So that a robot's forearm can come off without rewiring, five leads part at plug couplers inside the lower arm's cheek. They need something to snap into.

Datum: the cheek's flat seat, x forward from the line between the joints, and the level where the couplers' rims rest.
- Two M4 threads at x = −48.5 and 25.5, 14.5 mm below that level. The seat is metal only round them: from about x = −42 to 20 the cheek is open.
- Couplers stand upright, 14 mm out from the seat, and snap into 1 mm sheet. Two power ones are 7 mm thick in x and 13 wide. One encoder coupler is 5 × 14 and two user ones are 5 × 12. Ears add 1.5 mm at each end of the width; they go through the sheet, and barbs that stand out 0.65 mm further catch under it. A rim 1.5 mm wider than the ears at each end stays on top.
- Keep power couplers at least 20 mm from signal ones.
- Six other leads run past between x = −17 and −7, from 4.7 to 19 mm out. One of the nearest starts to turn in through the open cheek 9 mm below that level.
- The cover's inside is 26 mm out.

It takes the push and pull of plugging by hand. One per robot, 3,000 a year.

The couplers want a level shelf of 1 mm sheet and the threads are in an upright wall, so the rack is an angle: a 20 mm foot and a shelf that reaches 25.5 mm out, just inside the cover. It is stainless 304, laser cut with all its holes, tumbled, then bent once. Tumbling takes off the burrs, and at most 0.1 mm of the cut edges. Before the bend, the notch's edges must also be broken by 0.3 mm with a file, because leads pass 2.5 mm from them. Neither is drawn.

The passing leads split the shelf. A notch 17 mm wide, centred at x = −11, is open at the shelf's edge. It runs through the bend and 8 mm into the foot, because the nearest leads are less than 5 mm out from the seat and one of them turns in there.

That notch also sorts the couplers. Power sits in front of it at x = 5 and 19, signals behind it at −25, −35.5 and −46, so more than 20 mm stays free between the two kinds. Each opening is the coupler with its ears plus 0.3 mm, so the barbs reach 0.5 mm under the sheet at each end. The tumbled edge leaves them 0.4 mm of flat to catch on; a 0.3 mm break, as at the notch, would leave only 0.2 mm. The strip is 83 mm long, which leaves 4.5 mm beyond each screw's centre.

The model, in CadQuery:

```python
"""Coupler rack. A bent strip: its foot lies on z = 0, and y = 0 is the face that the couplers sit on."""

import cadquery as cq

CLEARANCE = {2.5: 2.9, 3: 3.4, 4: 4.5, 5: 5.5, 6: 6.6, 8: 9}
COUPLER = dict(Power=(13, 7), Encoder=(14, 5), User=(12, 5))  # plug and socket together: wide, thick
COUPLER_X, COUPLER_OUT, EAR_OUT = dict(Power=(5, 19), Encoder=(-25,), User=(-46, -35.5)), 14, 1.5  # their places along the shelf and out from the cheek; how far their ears stand out
RACK_FOOT, RACK_OUT, RACK_T = 20, 25.5, 1  # the widths of foot and shelf
RACK_ENDS, RACK_NOTCH = (-53, 30), (-11, 17)  # the notch: middle, width
RACK_SCREWS = [(x, 5.5 - RACK_FOOT) for x in (RACK_ENDS[0] + 4.5, RACK_ENDS[1] - 4.5)]

HAT_BEND = 1.5  # inside radius
bend = HAT_BEND + RACK_T

# The bent strip, its four outer corners rounded
shelf = (
    cq.Workplane("YZ", origin=(RACK_ENDS[0], 0, 0))
    .moveTo(-RACK_FOOT, 0)
    .lineTo(-bend, 0)
    .tangentArcPoint((0, bend), relative=False)
    .lineTo(0, RACK_OUT)
    .lineTo(-RACK_T, RACK_OUT)
    .lineTo(-RACK_T, bend)
    .tangentArcPoint((-bend, RACK_T), relative=False)
    .lineTo(-RACK_FOOT, RACK_T)
    .close()
    .extrude(RACK_ENDS[1] - RACK_ENDS[0])
    .edges("(|Z and <Y) or (|Y and >Z)")
    .fillet(4)
)

# Screw holes in the foot
shelf = shelf.cut(cq.Workplane("XY").pushPoints(RACK_SCREWS).circle(CLEARANCE[4] / 2).extrude(RACK_T))

# The harness passes in a notch that runs through the bend
notch = (
    cq.Workplane("XY", origin=(RACK_NOTCH[0], -8, 0))
    .box(RACK_NOTCH[1], RACK_FOOT, 2 * RACK_OUT, centered=(True, False, False))
    .edges("|Z and <Y")
    .fillet(3)
)
shelf = shelf.cut(notch)

# Coupler windows in the shelf
for name, places in COUPLER_X.items():
    wide, thick = COUPLER[name]
    windows = (
        cq.Workplane("XZ")
        .pushPoints([(x, COUPLER_OUT) for x in places])
        .rect(thick + 0.3, wide + 2 * EAR_OUT + 0.3)
        .extrude(RACK_T)
    )
    shelf = shelf.cut(windows)

result = shelf
```
